A robot's turning axis is driven by a motor beside it. This gear passes the drive to the hollow input sleeve of the main reducer.

Measured along the axis from the sleeve's shoulder:

- The sleeve has a Ø65.98 spigot and six M5 threads on Ø78 in its shoulder. The cap screws' heads are 5 mm high.
- A fixed housing face lies 20 mm above the shoulder, over the screws.
- The pinion has 26 teeth, module 1.5, pressure angle 20°. Its axis is 90 mm away and its teeth reach from −2 to +16 mm.
- Peak torque is 47 N m, both ways, at up to 800 rpm, in grease.
- Play in the mesh shows at the arm's tip, so keep it small.
- One per robot, 300 a year.

The centre distance settles the teeth: 2 × 90 / 1.5 − 26 = 94.

The housing face settles the width. With 14 mm of gear and a 5 mm screw head, 1 mm is left below the face. The pinion overlaps both sides by 2 mm, so the full 14 mm carries load wherever the pinion ends up.

The tooth force is 47 / 0.0705 = 667 N. That bends the tooth root at roughly 667 / (14 × 1.5 × 0.44) = 72 MPa, which is low. Wear from constant reversing matters more, so the gear is hobbed in 16MnCr5 and case-hardened. Hardening distorts the bore, and it is ground to Ø66 afterwards so that the teeth run true on the spigot. The teeth are thinned by only 0.1 mm at the pitch line.

Six 5.5 mm holes take the screws, and their friction carries the torque.

CAD program (CadQuery, mm):

```python
"""Centre gear."""

import math
import cadquery as cq

LEAD_IN = 0.5
CLEAR = {3: 3.4, 4: 4.5, 5: 5.5, 6: 6.6, 8: 9, 10: 11, 12: 13.5, 16: 17.5}

MODULE = 1.5
GEAR_TEETH = 94
GEAR_W = 14
GEAR_BORE = 66
BACKLASH = 0.1


def polar(r, angle):
    return r * math.cos(angle), r * math.sin(angle)


def gear_outline(teeth):
    """Involute teeth of 20 degrees, with one on the x axis."""
    pitch_r, angle = MODULE * teeth / 2, math.radians(20)
    base_r, root_r, tip_r = pitch_r * math.cos(angle), pitch_r - 1.25 * MODULE, pitch_r + MODULE
    mid_r, step = (root_r + tip_r) / 2, 2 * math.pi / teeth

    def involute(r):
        a = math.acos(base_r / r)
        return math.tan(a) - a

    def half(r):
        return (math.pi * MODULE / 2 - BACKLASH) / (2 * pitch_r) + involute(pitch_r) - involute(r)

    outline = cq.Workplane("XY").moveTo(*polar(root_r, -half(root_r)))
    for k in range(teeth):
        a = k * step
        outline = (
            outline
            .threePointArc(polar(mid_r, a - half(mid_r)), polar(tip_r, a - half(tip_r)))
            .threePointArc(polar(tip_r, a), polar(tip_r, a + half(tip_r)))
            .threePointArc(polar(mid_r, a + half(mid_r)), polar(root_r, a + half(root_r)))
            .threePointArc(polar(root_r, a + step / 2), polar(root_r, a + step - half(root_r)))
        )
    return outline.close()


gear = (
    gear_outline(GEAR_TEETH)
    .extrude(GEAR_W)
    .faces(">Z")
    .workplane(origin=(0, 0, GEAR_W))
    .hole(GEAR_BORE)
    .edges(cq.selectors.NearestToPointSelector((0, 0, 0)))
    .chamfer(LEAD_IN)
    .faces(">Z")
    .workplane(origin=(0, 0, GEAR_W))
    .polarArray(78 / 2, 0, 360, 6)
    .hole(CLEAR[5])
)

result = gear
```
